This is the upper half of a wind turbine generator's turning housing; the wind rotor stands on it. Heights are from the middle of the stator, a standing disc 197 mm across.

- Bearing: 80 × 23 mm, outer ring pressed in, from 23 to 46 mm. The standing spindle ends at 45.5 mm.
- Rotor hub: seat at 51 mm, centred by a 114 mm skirt 7.5 mm deep, six M8 screws on a 96 mm circle.
- Magnet disc: 192 mm across, back face at 18 mm, eight M4 screws on a 98 mm circle.
- Lower casing: joint at -18 mm, 199.95 mm spigot with O-ring, 8 mm high, eight M4 screws on a 210 mm circle.
- Gust: 1.6 kN, 735 mm up; 19.7 kN on this bearing.
- The magnets pull the halves together with an estimated 2 kN.
- Stator heat: up to 297 W when braked.
- IP65 in rain, -20 to 40 °C; 1,500 a year.

Rain falls on this part, so it is a bell: a closed crown, 4 mm thick, over the bearing, and its one housing joint facing down. A356 is light, passes the stator's heat to the wind, and suits a gravity die at 1,500 a year.

The gust tips the hub with 1.6 kN × 0.68 m = 1.1 kN m, which pulls 2 × 1.1 kN m / (6 × 48 mm) = 7.6 kN on the worst screw. The M8 threads are therefore 17 mm deep, just over twice the screw's diameter, in the thick wall of a boss 117 mm across that also houses the bearing. The bearing's shoulder has a 72 mm bore, so it touches only the turning outer ring.

The web above the magnets is 4 mm thick. Six ribs, 15 mm wide at the foot, slope from the boss out to radius 96 mm and stiffen it against the magnets' pull. The drum's wall is 10 mm, to hold the M4 threads of the joint. A shallow recess centres the magnet disc, and a widened mouth eases the O-ring in.

The part in build123d (millimetres):

```python
"""Upper casing. The bell: its crown is closed, and its only joint faces down, out of the rain."""

import math
from build123d import *

DOWN = (Align.CENTER, Align.CENTER, Align.MAX)
PITCH = {3: 0.5, 4: 0.7, 5: 0.8, 6: 1.0, 8: 1.25, 10: 1.5, 12: 1.75}  # ISO 261 coarse
TAP_DRILL = {3: 2.5, 4: 3.3, 5: 4.2, 6: 5.0, 8: 6.8, 10: 8.5, 12: 10.2}
DRILL_POINT, RUN_OUT = 118, 1.6  # degrees; pitches drilled past a thread
CAST_DRAFT = 3
CAST_FILLET = 3
DRUM_D, DRUM_H, DRUM_BORE, DRUM_WALL = 220, 44, 200, 4
DRUM_TOP = DRUM_H / 2
ROOM_TOP = DRUM_TOP - DRUM_WALL
BOSS_D = 117
BOSS_TOP = 43
RIBS, RIB_W, RIB_R, RIB_TOP, BOSS_EDGE = 6, 15, 96, 38, 0.5
UPPER_BOSS_D = BOSS_D + 2 * BOSS_EDGE
UPPER_RIB_H = RIB_TOP - DRUM_TOP
RIM_PCD, RIM_SCREWS, RIM_M, RIM_TAP = 210, 8, 4, 12  # one for each pair of poles, so that the casings match at every hole
PILOT_PLAY = 0.05  # about the mean of H7/g6
RING_LEAD, RING_LEAD_L = 0.7, 2  # eases the O-ring into the drum
BEARING_D = 80
BEARING_W = 23
HOUSING_FIT = 0.02  # N6 on the outer rings, which turn; the standing inner rings are a slip fit
UPPER_BEARING_Z = 23
UPPER_STOP = UPPER_BEARING_Z + BEARING_W
SHOULDER_BORE = 72
PILOT_D, PILOT_H, CROWN_T = 114, 8, 4  # the upper casing's closed crown centres the hub
GEN_TOP = BOSS_TOP + PILOT_H
BOSS_PCD = 100
IRON_D = 192
IRON_RECESS, IRON_PLAY = 1.5, 0.4  # each casing centres its disc by the rim
IRON_PCD, IRON_SCREWS, IRON_ANGLE, IRON_M, IRON_TAP = 98, 8, 7.5, 4, 7.7
HUB_PCD, HUB_SCREWS, HUB_ANGLE, HUB_M, HUB_TAP = 96, 6, 40, 8, 17  # between the blades' lower edges, with 70 of room for a torque wrench


def polar(r, angle, z=0):
    return Vector(r * math.cos(math.radians(angle)), r * math.sin(math.radians(angle)), z)


def circle_of(pcd, count, z=0, start=0):
    return [polar(pcd / 2, start + 360 * k / count, z) for k in range(count)]


def facing(points, way):
    """Places at these points on a face that looks up (1) or down (-1)."""
    return [Location(p, (0 if way > 0 else 180, 0, 0)) for p in points]


HUB_TAPS = (facing(circle_of(HUB_PCD, HUB_SCREWS, GEN_TOP, HUB_ANGLE), 1), HUB_M, HUB_TAP)
RIM_TAPS = (facing(circle_of(RIM_PCD, RIM_SCREWS, -ROOM_TOP), -1), RIM_M, RIM_TAP)
UPPER_IRON_TAPS = (facing(circle_of(IRON_PCD, IRON_SCREWS, ROOM_TOP, IRON_ANGLE), -1), IRON_M, IRON_TAP)


def drill_point(d, angle=DRILL_POINT):
    return d / 2 / math.tan(math.radians(angle / 2))


def drafted(height):
    return height * math.tan(math.radians(CAST_DRAFT))


def tapped(*groups):
    """What tapped holes take away: the thread, plain at its major diameter, and the tap drill's run-out."""
    holes = []
    for mouths, d, depth in groups:
        core, floor = TAP_DRILL[d], depth + RUN_OUT * PITCH[d]
        with BuildPart() as hole:
            revolve(half_section((0, 1), (0, -floor - drill_point(core)), (core / 2, -floor), (core / 2, -depth), (d / 2, -depth), (d / 2, 1)), Axis.Z)
        holes += [mouth * hole.part for mouth in mouths]
    return holes


def half_section(*corners):
    """The half section of a turned piece, from corners (r, z); a third number rounds the corner, or chamfers it if negative."""
    with BuildSketch(Plane.XZ) as section:
        with BuildLine():
            Polyline([c[:2] for c in corners], close=True)
        make_face()
        for r, z, size in (c for c in corners if len(c) == 3):
            corner = section.vertices().sort_by_distance((r, z, 0))[0]
            if size > 0:
                fillet(corner, size)
            else:
                chamfer(corner, -size)
    return section.sketch


def ribbed_boss(d, height):
    """The outside of a bearing boss, d across at its top, in a star of sloping ribs. It stands on z = 0, where its fillets run out in the web."""
    sunk = 0.1
    with BuildPart() as part:
        with Locations((0, 0, -sunk)):
            Cylinder(DRUM_D / 2, DRUM_WALL, align=DOWN)
        with BuildSketch(Plane.XY.offset(-sunk)) as star:
            Circle(d / 2 + drafted(height))
            with PolarLocations(0, RIBS):
                Rectangle(RIB_R + 2 * CAST_FILLET, RIB_W, align=(Align.MIN, Align.CENTER))
            fillet(star.vertices(), CAST_FILLET)
        extrude(amount=height + 1, taper=CAST_DRAFT)
        fillet(part.faces().filter_by(Plane.XY).sort_by(Axis.Z)[1].inner_wires()[0].edges(), CAST_FILLET)
        revolve(half_section((BOSS_PCD / 2, 0), (RIB_R, 0), (d / 2 - BOSS_EDGE, height), (BOSS_PCD / 2, height)), Axis.Z, mode=Mode.INTERSECT)
    return part.part


seat, recess, ledge = (BEARING_D - HOUSING_FIT) / 2, (IRON_D + IRON_PLAY) / 2, ROOM_TOP - IRON_RECESS
pilot, ceiling, star = (PILOT_D - PILOT_PLAY) / 2, GEN_TOP - CROWN_T, ribbed_boss(UPPER_BOSS_D, UPPER_RIB_H)
with BuildPart() as part:
    revolve(half_section(
        (seat, ROOM_TOP, -1), (recess, ROOM_TOP), (recess, ledge, -0.5), (DRUM_BORE / 2, ledge, CAST_FILLET),
        (DRUM_BORE / 2, RING_LEAD_L - ROOM_TOP), (DRUM_BORE / 2 + RING_LEAD, -ROOM_TOP), (DRUM_D / 2, -ROOM_TOP, -0.3), (DRUM_D / 2, DRUM_TOP, 2),
        (BOSS_D / 2 - 1, DRUM_TOP), (BOSS_D / 2, RIB_TOP), (BOSS_D / 2 - drafted(BOSS_TOP - RIB_TOP), BOSS_TOP),
        (pilot, BOSS_TOP), (pilot, GEN_TOP, -0.5), (0, GEN_TOP), (0, ceiling), (SHOULDER_BORE / 2 - 1, ceiling),
        (SHOULDER_BORE / 2, UPPER_STOP), (seat, UPPER_STOP)), Axis.Z)
    with Locations((0, 0, DRUM_TOP)):
        add(star)
    add(tapped(HUB_TAPS, RIM_TAPS, UPPER_IRON_TAPS), mode=Mode.SUBTRACT)

result = part.part
```
